This latch holds the front end of a server rail to a rack post, snaps on by itself and is let go with one finger.

- Datum: the mounting flange's post face. x runs back along the rail, z outward from the server's side.
- The post, up to 3.2 mm thick, lies in front of the flange; its edge is at z = 11. Moving slides pass below z = 7.5, but not during release.
- Pivot: 3 mm shoulders at x = 29, z = 15, on two ears whose inner faces are 13.8 mm apart. The shoulders leave 1.82 mm for the latch beside each ear.
- At rest it can bear up against a bridge at z = 14, x = 1.5 to 6.5. Released, it can come down on a web at z = 10.1 that starts at x = 13.
- An 8 mm wide leaf lifts it at x = 19, with up to 21 N.
- The server's ear seats at x = −7.
- Rearward pull on the rail: 100 N.
- 120,000 a year.

Only 3.5 mm lies between the slides and the post's edge, so the hooks' shanks are 3.05 mm deep, from z = 7.8 to 10.85. Two of them share the load. Each sees 50 N about 3 mm off its centre: 150 / 2.36 = 64 MPa in bending plus 11 in tension. I use 1.52 mm S355, stamped and folded into a stirrup, then zinc plated.

The hook's face is at x = −3.5, behind a 3.2 mm post, and rises to z = 13.6, 2.6 mm past the edge. A swing of 6.5° lowers it by 32.5 × sin 6.5° = 3.7 mm, which clears the edge. The heel then lands on the web.

The sloping nose lets the post push the latch aside. It ends at x = −6.5, short of the server's ear, so the slope has to be steep.

A crossbar at x = 16 to 23 joins the cheeks and takes both the leaf and the finger. The cheeks are 13.5 mm over their outsides, 0.15 mm clear of each ear.

The model, in CadQuery:

```python
"""Front latch."""

from math import radians, sqrt, tan
import cadquery as cq

DEPTH = 620  # the rail's length, flange to flange, closed
THICK = 10.1  # chassis face to the back of the outer member
MEMBER_T = 1.2
PLATE_T = 1.52
LATCH_R = 1.25
MID_UNDER = 6.3
MID_TOP = MID_UNDER + MEMBER_T
OUTER_X = (16, 607)
CHASSIS_W, POST_GAP = 428, 3.5  # both hooks take posts up to 3.2 thick
POST_EDGE = (450 - CHASSIS_W) / 2
BRIDGE_T = 5
BRIDGE_Z = 14
PIN_OUT = 7
EAR_R = 3.2
PIVOT_PLAY = 0.15
PIVOT_Z = 15
FRONT_WINDOW = (34, 13.8)
FRONT_PIVOT, FRONT_HOOK, FRONT_HOOK_Z, FRONT_SWING = 29, -POST_GAP, 13.6, 6.5
FRONT_NOSE = 0.5 - PIN_OUT  # 0.5 short of the server's ear, which seats PIN_OUT in front of the flange
CHEEK_OUT = FRONT_WINDOW[1] / 2 - PIVOT_PLAY
CROSSBAR_X, CROSSBAR_Z = (16, 23), 16.5  # high enough for cheeks that bear a finger's full force
PIVOT_HOLE = 3.15

(x0, x1), root = CROSSBAR_X, CROSSBAR_Z - LATCH_R
heel = THICK + (FRONT_PIVOT - DEPTH + OUTER_X[1]) * tan(radians(FRONT_SWING))  # comes down on the outer member
shank = (MID_TOP + 0.3, POST_EDGE - 0.15)  # between the intermediate member and the post's edge
rest = PLATE_T + BRIDGE_T + 1
inside = CHEEK_OUT - PLATE_T

# a third number rounds that corner
corners = [
    (x0, root), (x0, root - 0.4), (rest + 2.5, root - 0.4, 3), (rest, BRIDGE_Z, 1.5), (2.4, BRIDGE_Z, 0.8), (0.6, shank[1], 0.8),  # rests under the bridge
    (FRONT_HOOK, shank[1], 0.4), (FRONT_HOOK, FRONT_HOOK_Z, 0.4), (FRONT_HOOK - 0.9, FRONT_HOOK_Z, 0.8), (FRONT_NOSE, POST_EDGE - 0.7, 0.8),  # hook and ramp
    (FRONT_NOSE, shank[0], 0.8), (7.5, shank[0], 1.5), (11.5, heel, 1.5), (FRONT_PIVOT, heel), (FRONT_PIVOT, root - 0.4), (x1, root - 0.4), (x1, root)]

plate = cq.Workplane("XZ", origin=(0, inside, 0))
cheek = plate.polyline([c[:2] for c in corners]).close().extrude(-PLATE_T)
for x, z, r in (c for c in corners if len(c) == 3):
    corner = cq.selectors.NearestToPointSelector((x, inside + PLATE_T / 2, z))
    cheek = cheek.edges("|Y").edges(corner).fillet(r)

ear = plate.center(FRONT_PIVOT, PIVOT_Z)
cheek = cheek.union(ear.circle(EAR_R).extrude(-PLATE_T)).cut(ear.circle(PIVOT_HOLE / 2).extrude(-PLATE_T))

# half of the crossbar, bent down to the cheek
flat, outer_r = inside - LATCH_R, LATCH_R + PLATE_T
crossbar = (
    cq.Workplane("YZ", origin=(x0, 0, 0))
    .moveTo(0, CROSSBAR_Z)
    .lineTo(flat, CROSSBAR_Z)
    .threePointArc((flat + LATCH_R * sqrt(0.5), root + LATCH_R * sqrt(0.5)), (inside, root))
    .lineTo(CHEEK_OUT, root)
    .threePointArc((flat + outer_r * sqrt(0.5), root + outer_r * sqrt(0.5)), (flat, CROSSBAR_Z + PLATE_T))
    .lineTo(0, CROSSBAR_Z + PLATE_T)
    .close()
    .extrude(x1 - x0)
)

half = cheek.union(crossbar)
result = half.union(half.mirror("XZ"))
```
